Between the copper and the iron of a 400 V motor stator we need insulation, one piece in each of 24 slots. That makes 48,000 pieces a year.

The slot is open outward and 75 mm long. Measured from the motor's axis, its round root has a 2.385 mm radius centred at 47 mm. From there the flanks spread by 7.5° each side up to radius 66 mm, where the slot is 9.8 mm wide. A wedge 2.5 mm thick and 8.4 mm wide closes it between radius 63.5 and 66 mm. The winding heads begin 3 mm beyond each end of the iron.

The slot must still take 76 wires of 0.9 mm, filling less than half of what is left. The winding may reach 150 °C before its protection trips, and is varnished after winding.

At 150 °C many films soften, so I choose aramid paper. It is cut on a steel-rule die and formed hot round the slot's root, which suits 48,000 simple strips a year.

The paper is 0.35 mm thick. It leaves about 110 mm² under the wedge for 48 mm² of copper, a fill of 0.44. The section is a plain U that lies against the root and both flanks, so it takes no more room than its own thickness.

Wire can reach iron by creeping round an edge of the paper, so both edges are extended. The liner is 81 mm long and stands 3 mm out of the iron at each end, up to where the winding heads begin. Its legs run on beside the wedge to radius 66 mm, 2.5 mm beyond the copper. The wedge fits between them with almost no play at its inner edge and holds them against the flanks.

The model, in CadQuery:

```python
"""Slot liner."""

from math import cos, radians, sin, tan
import cadquery as cq

STACK_L = 75
SLOTS = 24
TOOTH_W = 7.5
SLOT_ROOT = 47
SLOT_TOP = 66
LINER_T = 0.35
CUFF = 3


def polar(radius, angle, z=0):
    return cq.Vector(radius * cos(radians(angle)), radius * sin(radians(angle)), z)


HALF_PITCH = 180 / SLOTS
ROOT_RADIUS = SLOT_ROOT * sin(radians(HALF_PITCH)) - TOOTH_W / 2


def slot_profile(inset, top):
    """A round-bottomed slot between parallel teeth, `inset` from the iron and ending at radius `top`."""
    foot = cq.Vector(SLOT_ROOT, 0, 0) + polar(ROOT_RADIUS - inset, 90 + HALF_PITCH)
    wide = foot.y + (top - foot.x) * tan(radians(HALF_PITCH))
    return (
        cq.Workplane("XY")
        .moveTo(foot.x, foot.y)
        .lineTo(top, wide)
        .lineTo(top, -wide)
        .lineTo(foot.x, -foot.y)
        .threePointArc((SLOT_ROOT - ROOT_RADIUS + inset, 0), (foot.x, foot.y))
        .close()
    )


liner = (
    slot_profile(0, SLOT_TOP)
    .extrude(STACK_L + 2 * CUFF)
    .cut(slot_profile(LINER_T, SLOT_TOP + 1).extrude(STACK_L + 2 * CUFF))
)

result = liner
```
